This housing closes the left headlamp of a cleaning robot from behind and holds its LED board.

Datum: centre of the board's back face. The lamp looks 40 degrees outward from straight ahead.
- Board: 150 × 36 × 1.6 mm, with holes 138 mm apart for 2.9 × 9.5 self-tapping screws.
- Hood openings to enclose, along the board: 32 mm across at 57 ahead, 40 mm at the centre and 40 mm at 55 aft, all within 8 mm of mid-height.
- The hood's inside is a curved corner. It lies about 62 mm in front of the board's plane at the forward end, 68 at the forward opening, 60 at the centre and 15 at the aft end. The housing is bedded on it in butyl tape.
- A 4 mm cable enters from behind.
- No stray light, no spray inside. 200 a year; the price of each piece matters more than a small mould.

A deep cup with screw bosses, 200 times a year, can be printed or moulded. I expect a simple two-part mould to repay itself, so it is moulded in white ABS, which also throws the light forward.

The closed end measures 168 × 66 mm, enough for the board and all three openings. The walls are 3 mm and open out by 2 degrees toward the hood, so the cup leaves the mould freely. The rim is cut to the hood's inside: the cup is up to about 80 mm deep ahead and under 30 at the aft end. The mould parts along that same curve.

Two bosses, 138 mm apart, hold the board 11 mm in front of the closed end's outside. Their 2.3 mm holes are 8.5 mm deep; the screws reach 7.9 mm past the board. A 7 mm hole for the cable lies 12 mm below the middle. The 4 mm cable leaves a gap of 1.5 mm all round, which if left open would let light out and spray in. So the gap is packed with butyl tape from behind once the cable is through: the tape is at hand for the rim, fills the hole through the 3 mm wall and is pressed flat over its edge. The closed end's edge is rounded 4.5 mm outside and 1.5 inside, which keeps the wall even.

CAD program (CadQuery, mm):

```python
"""Left headlamp housing.

The origin is the middle of the closed end's outside, 11 mm behind the board's back face.
x points to the lamp's forward end, y up, and z backward, away from the hood.
"""

import math
import cadquery as cq

SHELL_ROWS = (
    (350, 450, -884, 495, 5.2, 6.2), (420, 450, -884, 495, 5.2, 6.2), (490, 450, -883, 495, 5.2, 6.2),
    (570, 449, -874, 490, 5.2, 6.2), (660, 446, -856, 486, 5.2, 6.2), (760, 441, -831, 490, 5.2, 6.3),
    (850, 436, -804, 504, 5.2, 6.5), (930, 430, -776, 506, 5.2, 6.5), (1000, 423, -747, 470, 5.2, 6.0),
    (1070, 412, -712, 398, 5.0, 5.1), (1135, 395, -670, 302, 4.6, 4.3), (1195, 367, -618, 192, 4.2, 3.7),
    (1245, 320, -560, 72, 3.8, 3.2), (1280, 246, -500, -52, 3.3, 2.8), (1300, 150, -430, -166, 2.6, 2.4),
    (1308, 50, -355, -260, 2.0, 2.0))
PLAN_POINTS, CROWN = 40, 0.12
WALL = 4
POD_WALL = 3
DRAFT = 2
BOND = 0.1
LAMP_YAW = 40
HEADLAMP_BOX = (-205, 578, 168, 66, 765)
LAMP_SCREWS = (138, 34)
SIDES = (1, -1)


def polar(radius, degrees):
    return radius * math.cos(math.radians(degrees)), radius * math.sin(math.radians(degrees))


def circle_of(radius, count, start=0):
    return [polar(radius, start + 360 * k / count) for k in range(count)]


def oblong(width, height, radius):
    return cq.Sketch().rect(width, height).vertices().fillet(radius)


def plan(z, half, nose, tail, front, rear):
    """Points round one level of the body: a full oval with a slight crown on every side."""
    points = []
    for x, y in circle_of(1, PLAN_POINTS, 90):
        n = rear if y > 0 else front
        reach = (1 - CROWN) * (abs(x) ** n + abs(y) ** n) ** (-1 / n) + CROWN
        points.append(cq.Vector(half * reach * x, (nose + tail) / 2 + (tail - nose) / 2 * reach * y, z))
    return points


def loop(points):
    return cq.Wire.assembleEdges([cq.Edge.makeSpline(points, periodic=True, parameters=list(range(len(points) + 1)))])


def lofted(rows, out):
    """The body through the rows, with its surface moved outward by out."""
    levels, wires = [plan(*row) for row in rows], []
    for i, level in enumerate(levels[:-1]):
        ways = [(level[(k + 1) % PLAN_POINTS] - level[k - 1]).cross(levels[i + 1][k] - levels[max(i - 1, 0)][k]).normalized() for k in range(PLAN_POINTS)]
        if i == 0:
            ways = [cq.Vector(w.x, w.y, 0) * (1 / (1 - w.z ** 2)) for w in ways]
        wires.append(loop([p + w * out for p, w in zip(level, ways)]))
    return cq.Solid.makeLoft([*wires, loop([p + cq.Vector(0, 0, out) for p in levels[-1]])])


LAMP_VIEW = cq.Plane((0, 0, 0), (*polar(1, LAMP_YAW), 0), (*polar(1, LAMP_YAW - 90), 0))


def cup(width, height, radius, depth, inset):
    """A drafted cup body with its closed end up, inset from the pod's outside."""
    flare = depth * math.tan(math.radians(DRAFT))
    low, high = [
        oblong(width + 2 * m, height + 2 * m, radius + m).moved(cq.Location((0, 0, z - inset)))
        for z, m in ((-depth, flare - inset), (0, -inset))
    ]
    return (
        cq.Workplane("XY")
        .placeSketch(low, high)
        .loft(ruled=True)
        .faces(">Z")
        .edges()
        .fillet(POD_WALL + 1.5 - inset)
    )


outside = cup(*HEADLAMP_BOX[2:4], 10, 110, 0)

# butyl tape fills the 7 mm hole round the 4 mm cable
cable_hole = cq.Workplane("XY", origin=(0, -12, -POD_WALL - 1)).circle(7 / 2).extrude(POD_WALL + 1)
room = cup(*HEADLAMP_BOX[2:4], 10, 110, POD_WALL).union(cable_hole)

boss = (
    cq.Workplane("XZ")
    .polyline([(0, -1), (3.2, -1), (3, -11), (1.15, -11), (1.15, -2.5), (0, -2.5)])
    .close()
    .revolve(360, (0, 0, 0), (0, 1, 0))
)
for s in SIDES:
    room = room.cut(boss.translate((s * LAMP_SCREWS[0] / 2, 0, 0)))

housing_top = (
    cq.Location(LAMP_VIEW)
    * cq.Location((*HEADLAMP_BOX[:2], HEADLAMP_BOX[4]))
    * cq.Location((0, 0, 0), (0, 1, 0), 180)
)
skin = cq.Workplane(obj=lofted(SHELL_ROWS, -WALL - BOND).moved(housing_top.inverse))

result = outside.intersect(skin).cut(room)
```
